- Closes the top of a toaster round its two bread slots.
- Datum: toaster centre, z = 0 where the plate's edge meets the shell.
- Shell: painted steel 0.6 mm, sloping 28° there. The edge follows an oval 222 x 126 mm, ends radius 56 centred at x ±55, sides radius 275.6. The shell's opening lies 6 mm inside that oval and may be notched out to it.
- Slots centred at y ±25. Below them, bread guards stand 30 mm apart and end walls 152 mm apart. Cages 145.6 x 27.1 mm must pass freely.
- Cage grips come down to z 17.4.
- A loose 5 mm upright rod at (-89, -22) ends at z 7.4; the plate keeps it in.
- An earth lead with a 4.8 x 0.5 mm push-on receptacle arrives at x -30 on the +y side.
- Hot air, crumbs, wiping.
- Yearly: 120,000.

Hot air and wiping point to bare stainless steel: 304, 0.5 mm, drawn once and then pierced.

The edge turns in with a 5 mm radius and runs into a shallow crown of 120 mm radius, 13.4 mm high. That stays 4 mm below the lowered grips, and the underside passes less than 1 mm over the rod's end, so the rod can't climb out.

Each slot is 151 x 30 mm, as wide as the guards stand apart. A cage has 1.4 mm a side and 2.7 mm at each end. Round the slots the crown is sunk, with sides 25° from upright that lead the food in.

Six prongs, 6 mm wide, pass the shell's edge and are bent outward beneath it, so no screw shows. A seventh tongue, 4.8 mm wide and 9 mm long, stays straight. At the plate's own 0.5 mm it fits the earth receptacle.

The part in CadQuery (millimetres):

```python
"""Top plate. The brief's z = 0, where the plate's edge meets the shell, is z = 178.6 (TOP_Z) here; x and y are the same."""

import cadquery as cq
from math import asin, cos, degrees, radians, sin, sqrt, tan

HALF_L, HALF_W, END_X = 133, 85, 55
END_R = HALF_L - END_X
SIDE_R = (END_X**2 + HALF_W**2 - END_R**2) / (2 * (HALF_W - END_R))
RIM_Z = 23.5
RING_WEB = 2
BAND_H = 25
BAND_Z = RIM_Z + RING_WEB
SHELL_Z = BAND_Z + BAND_H + RING_WEB
SHELL_T, SHELL_LEAN, SHELL_ARCS = 0.6, 0.5, [(1460, 3.4), (92, 14), (30, 72.1)]
TOP_INSET, TOP_Z, TOP_T, TOP_ARCS = 22, 178.6, 0.5, [(5, 68), (120, 22)]
PRONG_X = 60
PRONG_W = 6
PRONG_L = 3
SPADE_X = -30
SPADE_W = 4.8
SPADE_L = 9
SLOT_Y, SLOT_L, SLOT_W, SLOT_R, LIP_Z, LIP_TAPER = 25, 151, 30, 5, 186, 25
TANGENT = degrees(asin(END_X / (SIDE_R - END_R)))
CORE = 72  # the inset from which oval bodies are flat


def oval(inset, z):
    r = END_R - inset
    x, y = END_X + r * sin(radians(TANGENT)), r * cos(radians(TANGENT))
    return (
        cq.Workplane("XY", origin=(0, 0, z))
        .moveTo(-x, -y)
        .threePointArc((0, inset - HALF_W), (x, -y))
        .threePointArc((HALF_L - inset, 0), (x, y))
        .threePointArc((0, HALF_W - inset), (-x, y))
        .threePointArc((inset - HALF_L, 0), (-x, -y))
        .close()
    )


def oval_ring(section):
    """A section (x outward from the oval, y up) taken round the four arcs."""
    arcs = [((s * END_X, 0, 0), END_R, TANGENT - s * 90, 180 - 2 * TANGENT) for s in (-1, 1)]
    arcs += [((0, s * (HALF_W - SIDE_R), 0), SIDE_R, s * 90 - TANGENT, 2 * TANGENT) for s in (-1, 1)]
    ring = cq.Workplane("XY")
    for centre, radius, start, turn in arcs:
        ring = ring.union(
            cq.Workplane("XZ", origin=(radius, 0, 0))
            .placeSketch(section)
            .revolve(turn, (-radius, 0, 0), (-radius, 1, 0))
            .rotate((0, 0, 0), (0, 0, 1), start)
            .translate(centre)
        )
    return ring


def contour(inset, z, lean, arcs):
    """Centre, radius, start angle and turn of the tangent arcs of a dome whose wall leaves its rim at a lean."""
    x, wall = -inset, []
    for radius, turn in arcs:
        cx, cz = x - radius * cos(radians(lean)), z - radius * sin(radians(lean))
        wall.append(((cx, cz), radius, lean, turn))
        lean += turn
        x, z = cx + radius * cos(radians(lean)), cz + radius * sin(radians(lean))
    return wall


def bread_slots(grow=0):
    return (
        cq.Sketch()
        .rarray(1, 2 * SLOT_Y, 1, 2)
        .rect(SLOT_L + 2 * grow, SLOT_W + 2 * grow)
        .reset()
        .vertices()
        .fillet(SLOT_R + grow)
        .reset()
    )


def top_form(skin):
    """The crown, skin below its outer face, with a sunk lip round each slot."""
    section = cq.Sketch()
    for centre, radius, start, turn in contour(TOP_INSET, TOP_Z, 0, TOP_ARCS):
        section = section.arc(centre, radius - skin, start, turn)
    top = centre[1] + radius - skin
    section = section.segment((-CORE, top)).segment((-CORE, TOP_Z)).close().assemble()
    lips = (
        cq.Workplane("XY", origin=(0, 0, LIP_Z - skin))
        .placeSketch(bread_slots(0.5 + skin * tan(radians(45 - LIP_TAPER / 2))))
        .extrude(12, taper=-LIP_TAPER)
    )
    return oval_ring(section).union(oval(CORE, TOP_Z).extrude(top - TOP_Z)).cut(lips)


under = SHELL_T + 1.1  # from the rim down to the middle of a bent prong

# the toe of a prong bends out along the inside of the shell's last arc
(toe_x, toe_z), toe_r, _, _ = contour(0, SHELL_Z, SHELL_LEAN, SHELL_ARCS)[-1]


def toe_point(x, skin):
    return (x, toe_z + sqrt((toe_r - skin) ** 2 - (x - toe_x) ** 2))


outer = -TOP_INSET
inner = outer - TOP_T
tip = inner + PRONG_L
middle = (outer + tip) / 2
section = (
    cq.Sketch()
    .segment((inner, TOP_Z), (outer, TOP_Z))
    .segment(toe_point(outer, SHELL_T))
    .arc(toe_point(middle, SHELL_T), toe_point(tip, SHELL_T))
    .segment(toe_point(tip, SHELL_T + TOP_T))
    .arc(toe_point(middle, SHELL_T + TOP_T), toe_point(outer, SHELL_T + TOP_T))
    .segment((outer, TOP_Z - under))
    .segment((inner, TOP_Z - under))
    .close()
    .assemble()
)

prong_lanes = (
    cq.Workplane("XY")
    .rarray(2 * PRONG_X, 1, 2, 1)
    .rect(PRONG_W, 2 * HALF_W)
    .extrude(TOP_Z)
    .union(
        cq.Workplane("XY")
        .rarray(2 * (HALF_L - TOP_INSET), 1, 2, 1)
        .rect(20, PRONG_W)
        .extrude(TOP_Z)
    )
)
prongs = oval_ring(section).intersect(prong_lanes)

crown = top_form(0).cut(top_form(TOP_T))

# one prong stays straight, for a 4.8 x 0.5 earth receptacle
spade = (
    oval(TOP_INSET, TOP_Z)
    .extrude(-SPADE_L)
    .cut(oval(TOP_INSET + TOP_T, TOP_Z).extrude(-SPADE_L))
    .intersect(
        cq.Workplane("XY", origin=(SPADE_X, HALF_W / 2, TOP_Z))
        .rect(SPADE_W, HALF_W)
        .extrude(-SPADE_L)
    )
)

slots = cq.Workplane("XY", origin=(0, 0, TOP_Z)).placeSketch(bread_slots()).extrude(20)

result = prongs.union(crown).union(spade).cut(slots)
```
